Design the rear upper end of a mobile robot's shell, which also carries its operating controls. Measure from the robot's middle at ground level: x across, y to the rear, z up.

It stands on a tub 379.8 mm wide with a flat end wall at y 310, 3 mm thick, corners R40, rim at z 280, over a sponge strip pressed to 2 mm. At y 215 it bonds to two side panels, about 207 mm from the centreline at z 352, top z 385. Below about z 328 the wheel arches cut into the panels and into this piece: each arch ends in an upright wall at 45 degrees, 185 mm from the centreline at y 215 and running outward to the rear. The tyres, up to z 320, also swing round behind the end wall, where they come to about 90 mm from the centreline at z 299. The side panels are screwed down; this piece needs no screws. A deck, 294 x 572 with its underside at z 322, seals on it through sponge 4 mm high.

Controls, all at z 299: stop button at x 0 (22 mm barrel), isolator at -48 (25), charge socket at 40 (20), release button at 66 (16). Their ring nuts are 6 mm wider than the barrels. Rain collects round the deck and must get out. 25 a year, no moulds.

No moulds and one complicated piece a fortnight: I print it in PA12, then sand and paint it.

The controls decide the wall. It leans slightly above the seam, so each control gets its own round boss, 7 mm deep, with a flat face at y 311. The bosses are as wide as the ring nuts; the largest, 31 mm, just fits between the seam at z 282 and the deck's ledge at z 315. Holes are 0.4 mm over the barrels.

The ledge is 3 mm thick and carries the deck's sponge at z 318. Behind the deck the wall rises to z 353, so water would stand there. Two slots of 16 x 3 mm, 100 mm either side of the middle, let it out at ledge height.

For 8 mm at the side joints only the outer half of the wall remains, as a lap for the adhesive. A spigot, 220 mm wide, reaches 6 mm into the tub and keeps the end walls in line.

The part in CadQuery (millimetres):

```python
"""Shoulder rear."""

import math
import cadquery as cq

KING_X, KING_Y = 150, 270  # kingpins, at the centres of the tub's corners
BOND = 0.1
CORNER_R = 40
WALL = 3
LIP_T = 5
TUB_X, TUB_Y = KING_X + CORNER_R - 0.1, KING_Y + CORNER_R  # just inside the printer's 380
SEAM_Z = 282
CREASE_Z = 352
LIP_Z = 385
REAR_RIM_Z = 352
BAND = [(SEAM_Z, TUB_Y, TUB_X, TUB_X, TUB_X, TUB_Y), (300, 306, 188, 195, 193, 310), (318, 301, 186, 199, 188, 309), (335, 296, 186, 204, 197, 308), (CREASE_Z, 292, 188, 208, 206, 308)]
PANEL = [BAND[-1], (LIP_Z + 5, 284, 190, 205, 203, 306)]
SIDE_Y = (-185, 170)  # the straight part of the lips
RIM = [(-176, LIP_Z), (294, LIP_Z), (298, REAR_RIM_Z + 1), (330, REAR_RIM_Z + 1)]
RIM_R = 3
ARCH = [(77, 100), (77, 190, 150), (108, 286, 70), (176, 327, 120), (240, 335)]  # waist and scoop, across the robot
ARCH_END, ARCH_BLEND = 63.5, 20  # the scoop runs on to the corner, so that the tyre clears it at full toe-out
GROOVE_W, GROOVE_DEEP = 1.4, 0.8
PANEL_Y = (-50, 215)  # upright seams of the lips
LAP = 8
SHELF_Z, OPENING = 315, (274, 548, 25)  # ledge of the deck's gasket
SPIGOT_W, SPIGOT_H = 220, 8  # the shoulder reaches into the end walls
SCUPPER_X, SCUPPER = 100, (16, 3)  # drains of the gutter round the deck
BUTTON_Z = 299  # in the shoulder, where the tyres leave room for a hand in every pose
STOP_BUTTON, ISOLATOR, CHARGE_SOCKET, RELEASE_BUTTON = (0, BUTTON_Z, 22), (-48, BUTTON_Z, 25), (40, BUTTON_Z, 20), (66, BUTTON_Z, 16)
BUTTON_SEAT = (TUB_Y - 6, TUB_Y + 1)
SHOULDER_FITTINGS = (STOP_BUTTON, ISOLATOR, CHARGE_SOCKET, RELEASE_BUTTON)
PANEL_NUT = (6, 4)  # flats over the thread, height


def slab(y0, y1, z0=50, z1=450):
    return cq.Workplane().box(600, y1 - y0, z1 - z0, centered=False).translate((-300, y0, z0))


def arch_section(inset):
    """A closed outline; a third number rounds that corner."""
    points = [(ARCH[-1][0], ARCH[0][1]), *reversed(ARCH)]
    face = cq.Face.makeFromWires(cq.Wire.makePolygon([cq.Vector(p[0], p[1], 0) for p in points], close=True))
    for x, y, size in (p for p in points if len(p) == 3):
        corner = min(face.Vertices(), key=lambda v: (v.Center() - cq.Vector(x, y, 0)).Length)
        face = face.fillet2D(size, [corner])
    wire = face.outerWire()
    return wire.offset2D(inset, "intersection")[0] if inset else wire


def arches(inset):
    """The room that the tyres sweep on both sides."""
    tip = KING_X - KING_Y + (ARCH_END - inset) * math.sqrt(2)

    def at_end(edge):
        c = edge.Center()
        return abs(abs(c.y) - (c.x - tip)) < 0.01 and c.x < ARCH[-1][0] - 1 and c.z > ARCH[0][1] + 1

    section = cq.Solid.extrudeLinear(arch_section(inset), [], cq.Vector(0, 0, 2 * TUB_Y))
    corner = cq.Workplane().polyline([(tip, 0), (300, tip - 300), (300, 300 - tip)]).close().extrude(400)
    arch = (
        cq.Workplane(obj=section)
        .translate((0, 0, -TUB_Y))
        .rotate((0, 0, 0), (1, 0, 0), 90)
        .intersect(corner)
    )
    arch = arch.edges().filter(at_end).fillet(ARCH_BLEND + inset)
    return [arch, arch.rotate((0, 0, 0), (0, 0, 1), 180)]


def shoulder_section(z, front, front_x, side_x, rear_x, rear, inset):
    r, y0, y1 = CORNER_R - inset, CORNER_R - front, rear - CORNER_R
    a, b, c = front_x - inset, side_x - inset, rear_x - inset
    h = r * math.sqrt(0.5)
    return (
        cq.Workplane(origin=(0, 0, z))
        .moveTo(r - a, y0 - r)
        .lineTo(a - r, y0 - r)
        .threePointArc((a - r + h, y0 - h), (a, y0))
        .bezier([(a, y0 + 10), (b, SIDE_Y[0] - 40), (b, SIDE_Y[0])], includeCurrent=True)
        .lineTo(b, SIDE_Y[1])
        .bezier([(b, SIDE_Y[1] + 40), (c, y1 - 30), (c, y1)], includeCurrent=True)
        .threePointArc((c - r + h, y1 + h), (c - r, y1 + r))
        .lineTo(r - c, y1 + r)
        .threePointArc((r - c - h, y1 + h), (-c, y1))
        .bezier([(-c, y1 - 30), (-b, SIDE_Y[1] + 40), (-b, SIDE_Y[1])], includeCurrent=True)
        .lineTo(-b, SIDE_Y[0])
        .bezier([(-b, SIDE_Y[0] - 40), (-a, y0 + 10), (-a, y0)], includeCurrent=True)
        .threePointArc((r - a - h, y0 - h), (r - a, y0 - r))
        .wire()
        .val()
    )


def shoulder_hull(inset):
    band = cq.Solid.makeLoft([shoulder_section(*row, inset) for row in BAND])
    panel = cq.Solid.makeLoft([shoulder_section(*row, inset) for row in PANEL], True)
    return cq.Workplane(obj=band).union(cq.Workplane(obj=panel))


def shoulder_skin(inset):
    skin = shoulder_hull(inset)
    for arch in arches(inset):
        skin = skin.cut(arch)
    return skin


def shoulder_rooms(lower, lower_top, upper, upper_bottom):
    """What lies behind the thin wall under the gasket's shelf, and behind the thick one over it."""
    return [
        shoulder_skin(lower).intersect(slab(-400, 400, z1=lower_top)),
        shoulder_skin(upper).intersect(slab(-400, 400, z0=upper_bottom)),
    ]


def lap_rooms(gap, step_z):
    return shoulder_rooms((WALL + gap) / 2, step_z, (LIP_T + gap) / 2, step_z)


def shoulder_seams():
    """The lips' crease and their panel joint."""
    crease = slab(PANEL_Y[0], RIM[1][0], CREASE_Z - GROOVE_W / 2, CREASE_Z + GROOVE_W)
    joint = slab(PANEL_Y[1] - GROOVE_W / 2, PANEL_Y[1] + GROOVE_W / 2, CREASE_Z, LIP_Z + 2)
    return crease.union(joint).cut(shoulder_hull(GROOVE_DEEP))


def shoulder():
    shell = shoulder_skin(0)
    for room in shoulder_rooms(WALL, SHELF_Z, LIP_T, SHELF_Z + WALL):
        shell = shell.cut(room)

    opening = (
        cq.Workplane()
        .box(OPENING[0], OPENING[1], WALL, centered=(True, True, False))
        .edges("|Z")
        .fillet(OPENING[2])
        .translate((0, 0, SHELF_Z))
    )
    over_rim = (
        cq.Workplane("YZ", origin=(-250, 0, 0))
        .polyline([*RIM, (RIM[-1][0], 420), (RIM[0][0], 420)])
        .close()
        .extrude(500)
        .edges(cq.selectors.NearestToPointSelector((0, *RIM[2])))
        .fillet(RIM_R)
    )
    shell = shell.cut(opening).cut(over_rim).cut(shoulder_seams())

    # spigot into the end wall
    y, z = TUB_Y - WALL - 0.3, SEAM_Z + 0.3
    spigot = [
        (y - 1, SEAM_Z - SPIGOT_H),
        (y, SEAM_Z - SPIGOT_H + 1),
        (y, z),
        (y + 1, z),
        (y + 0.5, SEAM_Z + SPIGOT_H),
        (y - 2.5, SEAM_Z + SPIGOT_H),
        (y - 2.5, SEAM_Z - SPIGOT_H),
    ]
    return shell.union(cq.Workplane("YZ", origin=(-SPIGOT_W / 2, 0, 0)).polyline(spigot).close().extrude(SPIGOT_W))


def make_shoulder_rear():
    piece = shoulder().cut(slab(-400, PANEL_Y[1]))
    for room in lap_rooms(-BOND, SHELF_Z + WALL - 0.5):
        piece = piece.cut(room.intersect(slab(-400, PANEL_Y[1] + LAP)))
    for x, z, d in SHOULDER_FITTINGS:
        seat = cq.Workplane("XZ", origin=(x, BUTTON_SEAT[1], z))
        piece = piece.union(seat.circle((d + PANEL_NUT[0]) / 2).extrude(BUTTON_SEAT[1] - BUTTON_SEAT[0]))
        bore = cq.Workplane("XZ", origin=(x, BUTTON_SEAT[1], z)).circle(d / 2 + 0.2).extrude(10)
        piece = piece.cut(bore)
    scuppers = (
        cq.Workplane(origin=(0, TUB_Y, SHELF_Z + WALL + 0.2))
        .pushPoints([(-SCUPPER_X, 0), (SCUPPER_X, 0)])
        .box(SCUPPER[0], 14, SCUPPER[1], centered=(True, True, False))
    )
    # drawn as it stands in the printer, from corner to corner
    return piece.cut(scuppers).rotate((0, 0, 0), (0, 1, 0), 45)


result = make_shoulder_rear()
```
